This cover closes the underside of a small waterproof servo, over its electronics. Measure from the centre of the seam, x towards the lead, depths downward.

- Body above: 40 x 20, corners R1, spigot 37.7 x 17.7 x 0.8 deep with corners R1.35, 0.6 cord seal round it.
- Motor: 17 across at x -9.85, 8 deep.
- Board: x -13.6 to 15, 17.2 wide, lead-end corners cut 3.5; its screw heads reach 10.2 deep, and a 0.2 insulating film goes beneath.
- Four M2 screws at x ±17.5, y ±7.5; heads 4 across and 1.2 high bear at 10.2 deep, each on a 2 x 0.6 O-ring.
- Lead: through the +x end, axis 2.65 deep, in a rubber grommet. Its neck is 5.7 wide and reaches 1.55 below the axis; its inner flange is 8.4 wide, 2 thick, and reaches 2.5 below.

A tug on the lead must not shift the grommet. Depth limit 15. IP67; 20,000 yearly.

Most of this cover is a thin tray, and the work lies in its openings. I mill it from 6061-T6, tray first and then the base, and anodise it. Side walls of 1.12 leave 17.76 for the board and motor, and the floor is 0.8.

The screw heads sit in corner recesses 1.2 deep, so they end flush with the base. Under each head a seat 0.48 deep squeezes the 0.6 ring, and a post is left round each screw.

The grommet needs holding both ways. A bulkhead stands inside the end wall, and the flange drops into a 2.1 slot between the two. Slot and notch are open at the seam, so the cover slides onto a grommet already on its lead. The notch is 5.4 wide and squeezes the neck by 0.15 a side.

Round the seam a 0.44 step takes the cord, and a socket 0.9 deep takes the 0.8 spigot.

The part in CadQuery (millimetres):

```python
"""Bottom cover. The origin is the middle of its base and z goes up, so the seam is at z = 11.4 and a depth below it is 11.4 - z."""

import math

import cadquery as cq

CASE_L, CASE_W, CASE_R = 40, 20, 1
Z_LOWER_SEAM = 11.4
BASE_CHAMFER = 0.3
SCREW_X, SCREW_Y = 17.5, 7.5
RECESS_R, RECESS_H = 2.2, 1.2
SCREW_HOLE = 2.1
RING_SEAT_D = 3.4
RING_SEAT_H = 0.48
WALL = 1.12
FLOOR = 0.8
POCKET_R = 1.6
SPIGOT_R = 1.35
SOCKET_H = 0.9
GLAND_W = 0.82
GLAND_H = 0.44
BOTTOM_POST_R = 2
Z_LEAD = 8.75
NOTCH_W = 5.4
NOTCH_BELOW = 1.4
FLANGE_W = 8.4
FLANGE_BELOW = 2.5
FLANGE_SLOT, X_BULKHEAD = 2.1, 15.4  # the flange stands in a slot between the end wall and a bulkhead
SCREW_PLACES = [(sx * SCREW_X, sy * SCREW_Y) for sx in (-1, 1) for sy in (-1, 1)]
CORNERS = [(sx * CASE_L / 2, sy * CASE_W / 2) for sx in (-1, 1) for sy in (-1, 1)]


def at(z):
    return cq.Workplane("XY", origin=(0, 0, z))


def discs(d, places, z0, z1):
    return at(z0).pushPoints(places).circle(d / 2).extrude(z1 - z0)


def case_block(z0, z1, inset=0, radius=CASE_R):
    return (
        at(z0)
        .rect(CASE_L - 2 * inset, CASE_W - 2 * inset)
        .extrude(z1 - z0)
        .edges("|Z")
        .fillet(radius)
    )


def room(wall, post_r, z0, z1, x_to, corner_r=POCKET_R):
    """The room inside the walls, which leaves a post round each case screw."""
    x, y = CASE_L / 2 - wall, CASE_W / 2 - wall
    # where the posts meet the side walls and the end walls
    px = SCREW_X - math.sqrt(post_r**2 - (y - SCREW_Y) ** 2)
    py = SCREW_Y - math.sqrt(post_r**2 - (x - SCREW_X) ** 2)
    mx = SCREW_X - post_r * math.sqrt(0.5)
    my = SCREW_Y - post_r * math.sqrt(0.5)
    beyond = at(z0).center(x_to + CASE_L / 2, 0).rect(CASE_L, 2 * CASE_W).extrude(z1 - z0)
    return (
        at(z0)
        .moveTo(x, -py)
        .lineTo(x, py)
        .threePointArc((mx, my), (px, y))
        .lineTo(-px, y)
        .threePointArc((-mx, my), (-x, py))
        .lineTo(-x, -py)
        .threePointArc((-mx, -my), (-px, -y))
        .lineTo(px, -y)
        .threePointArc((mx, -my), (x, -py))
        .close()
        .extrude(z1 - z0)
        .cut(beyond)
        .edges("|Z")
        .fillet(corner_r)
    )


Z_COVER_POSTS = RECESS_H + RING_SEAT_H + FLOOR

# The base, less a recess for each screw head that opens to its corner.
recesses = (
    at(0)
    .pushPoints(CORNERS)
    .rect(CASE_L - 2 * (SCREW_X - RECESS_R), CASE_W - 2 * (SCREW_Y - RECESS_R))
    .extrude(RECESS_H)
    .edges("|Z")
    .fillet(RECESS_R)
)
base = (
    at(0)
    .rect(CASE_L, CASE_W)
    .extrude(RECESS_H)
    .cut(recesses)
    .faces("<Z")
    .edges()
    .chamfer(BASE_CHAMFER)
)
cover = base.union(case_block(RECESS_H, Z_LOWER_SEAM))

# seal step, socket for the spigot, and board room
cover = (
    cover
    .cut(case_block(Z_LOWER_SEAM - GLAND_H, Z_LOWER_SEAM, WALL - GLAND_W, SPIGOT_R + GLAND_W))
    .cut(case_block(Z_LOWER_SEAM - SOCKET_H, Z_LOWER_SEAM, WALL, SPIGOT_R))
    .cut(room(WALL, BOTTOM_POST_R, Z_COVER_POSTS, Z_LOWER_SEAM, X_BULKHEAD))
    # The lowest part of the board room, which keeps a wall behind the screw recesses.
    .cut(room(WALL, RECESS_R + 1.2, FLOOR, Z_COVER_POSTS, X_BULKHEAD))
)

# the lead's notch through end wall and bulkhead, and the slot that holds the grommet both ways
notch = (
    at(Z_LEAD - NOTCH_BELOW)
    .center(X_BULKHEAD, 0)
    .rect(CASE_W, NOTCH_W)
    .extrude(Z_LOWER_SEAM)
)
flange_slot = (
    at(Z_LEAD - FLANGE_BELOW)
    .center(CASE_L / 2 - WALL - FLANGE_SLOT / 2, 0)
    .slot2D(FLANGE_W + FLANGE_SLOT, FLANGE_SLOT, 90)
    .extrude(Z_LOWER_SEAM - (Z_LEAD - FLANGE_BELOW))
)
cover = cover.cut(notch).cut(flange_slot)

cover = (
    cover
    .cut(discs(SCREW_HOLE, SCREW_PLACES, RECESS_H, Z_LOWER_SEAM))
    .cut(discs(RING_SEAT_D, SCREW_PLACES, RECESS_H, RECESS_H + RING_SEAT_H))
)

result = cover
```
